Under the rear edge of a simulator cabin's floor lies a cross joist, just inside the gateway. Measured from the cabin's middle, posts on the steel frame hold it at 0 and 1880 mm to each side, and it has to reach 1930 mm. The floor, a 12 mm plate, rests on it with M8 screws at 650, 850, 1350 and 1850 mm to each side.

Two M12 eye bolts with 20.5 mm of thread go through the floor into it at 560 mm to each side. A rope ladder for one person of 150 kg hooks into them. Normal worst case: 500 kg of people crowd between two posts while the cabin rises at 5 m/s², which makes 7.4 kN. There are 130 mm of height under the floor. We build 40 cabins a year.

A straight beam on three posts, 40 a year, wants stock section and a saw. I take square S355 tube, 100 × 100 × 8 mm and 3860 mm long, which can be welded to a steel frame.

With 7.4 kN in the middle of a 1880 mm bay, the moment is 3.5 kN m. The section's modulus is about 80 cm³, so the stress stays under 50 MPa. Even one eye with the full ladder load, doubled for a jerk, adds less than 20.

The threads settle the wall rather than the bending. Through 12 mm of floor, the eye bolt's 20.5 mm leave 8.5 mm, and the 8 mm wall uses nearly all of it: more than four turns of M12, and six of M8. The eight floor holes and the two for the eyes go through the top wall only, and are drilled through the floor's own holes, so they match.

CAD program (OpenSCAD, mm):

```openscad
// Sill joist, which holds the escape ladder's eyes. x runs along it from its port end, so the cabin's middle is at x = 1930; z = 0 is half its height.

$fn = 96;

EYE_BOLT = [12, 20.5, 30, 54];
LADDER_EYE_Y = 560;
JOIST = 100;
JOIST_WALL = 8;
JOIST_Y = 1930;
FLOOR_SCREW_Y = [650, 850, 1350, 1850];
eps = 0.01;

// Holes from points on a face that looks up.
module drill(points, d, depth) {
    for (p = points)
        translate([p[0], p[1], p[2] - depth - eps])
            cylinder(d = d, h = depth + 2 * eps);
}

module rounded_rectangle(w, h, radius) {
    offset(r = radius)
        square([w - 2 * radius, h - 2 * radius], center = true);
}

// Rectangular hollow section along x from 0, w across y.
module hollow(w, h, wall, length) {
    radius = 1.5 * wall;
    rotate([90, 0, 90])
        linear_extrude(length)
            difference() {
                rounded_rectangle(w, h, radius);
                rounded_rectangle(w - 2 * wall, h - 2 * wall, radius - wall);
            }
}

// A hollow section with holes through one wall, for threads or rivet nuts.
module tapped(points, wall, m = 8) {
    difference() {
        children();
        drill(points, m, wall);
    }
}

module make_joist() {
    tapped([for (y = FLOOR_SCREW_Y, side = [-1, 1]) [JOIST_Y + side * y, 0, JOIST / 2]], JOIST_WALL)
        hollow(JOIST, JOIST, JOIST_WALL, 2 * JOIST_Y);
}

tapped([for (side = [-1, 1]) [JOIST_Y + side * LADDER_EYE_Y, 0, JOIST / 2]], JOIST_WALL, EYE_BOLT[0])
    make_joist();
```
